Needed: 10,000 a year of the double gear that takes the drive from an actuator's motor, in equipment that stands in occupied buildings and should be quiet. It turns on a fixed, hardened 3 mm pin under a plate, whose underside is the datum for heights. The brass motor pinion, 14.25 mm away, has 12 teeth of module 0.5 (shift 0.35), lies 0.5 to 6 mm below the datum and gives up to 20 mN m at 2,400 rpm, 12.5 mN m in normal closing; the driven wheel, 15 mm away, has 48 teeth of module 0.5 (shift -0.35) and lies 5.4 to 8.9 mm below. A 0.5 mm shim under the plate and a spacer 10 mm below it limit the gear's height, and it is greased only once.

This is the fastest mesh in the train, so it makes the most noise. Acetal against brass runs quietly, and acetal can also run straight on the hardened pin, in a 3.1 mm bore. The centre distances call for 45 teeth on the wheel and 12 on the pinion.

The wheel is 3.5 mm wide and sits wholly beside the motor pinion. The pinion below it is 5.5 mm long and covers the driven wheel's full width. Together they fill 9 of the 9.5 mm between shim and spacer.

The small pinion is the weak point. In normal closing it passes 12.5 x 3.75 = 47 mN m at 3 mm radius, or 16 N, which makes about 30 MPa at the tooth root. Acetal stands that at first, but its life needs a test.

A ring-shaped recess under the wheel thins the web to 1.75 mm, close to the 1.85 mm rim, so the moulding cools evenly and the teeth stay round.

CAD program (CadQuery, mm):

```python
"""First idler. Z points up to the plate, from the small pinion's lower end, which lies 9.5 to 10 mm below the plate's underside."""

import math
import cadquery as cq

STAGES = [(0.5, 12, 45, 0.35), (0.5, 12, 48, 0.35), (0.7, 14, 45, 0.3), (0.8, 16, 50, 0.3)]
PRESSURE_ANGLE, THINNING = 20, 0.09  # each tooth is thinned by this part of the module
GEAR_BORE = 3.1
IDLER_WIDTHS = {1: (5.5, 3.5), 2: (11, 3.5), 3: (8.5, 4)}  # pinion, wheel


def polar(radius, angle):
    return radius * math.cos(math.radians(angle)), radius * math.sin(math.radians(angle))


def teeth(module, count, shift, z=0):
    """The outline of an involute spur gear, with a tooth on +X."""
    pressure, pitch, step = math.radians(PRESSURE_ANGLE), module * count / 2, 360 / count
    base, tip, root = pitch * math.cos(pressure), pitch + module * (1 + shift), pitch - module * (1.25 - shift)
    at_pitch = module * (math.pi / 2 + 2 * shift * math.tan(pressure) - THINNING) / (2 * pitch)

    def half(radius):
        roll = math.acos(min(base / radius, 1))
        return math.degrees(at_pitch + math.tan(pressure) - pressure - math.tan(roll) + roll)

    start = max(base, root)
    radii = [start + (tip - start) * part for part in (0, 0.15, 0.4, 0.7, 1)]
    outline = cq.Workplane("XY", origin=(0, 0, z)).moveTo(*polar(root, -half(start)))
    for k in range(count):
        angle = k * step
        if root < base:
            outline = outline.lineTo(*polar(base, angle - half(base)))
        outline = (
            outline.spline([polar(r, angle - half(r)) for r in radii[1:]], includeCurrent=True)
            .threePointArc(polar(tip, angle), polar(tip, angle + half(tip)))
            .spline([polar(r, angle + half(r)) for r in radii[-2::-1]], includeCurrent=True)
        )
        if root < base:
            outline = outline.lineTo(*polar(root, angle + half(base)))
        outline = outline.threePointArc(polar(root, angle + step / 2), polar(root, angle + step - half(start)))
    return outline.close()


def idler(number, bore):
    """A wheel of one stage on top of the pinion of the next."""
    pinion_w, wheel_w = IDLER_WIDTHS[number]
    module, count, _, shift = STAGES[number]
    pinion = teeth(module, count, shift).extrude(pinion_w)
    module, _, count, shift = STAGES[number - 1]
    wheel = teeth(module, count, -shift, pinion_w).extrude(wheel_w)
    return pinion.union(wheel).faces("<Z").workplane(origin=(0, 0, 0)).hole(bore)


pinion_w, wheel_w = IDLER_WIDTHS[1]
recess = (
    cq.Workplane("XZ")
    .polyline([(3.9, pinion_w), (8.6, pinion_w), (8.4, pinion_w + wheel_w / 2), (4.1, pinion_w + wheel_w / 2)])
    .close()
    .revolve(360, (0, 0, 0), (0, 1, 0))
)

result = idler(1, GEAR_BORE).cut(recess)  # thins the web
```
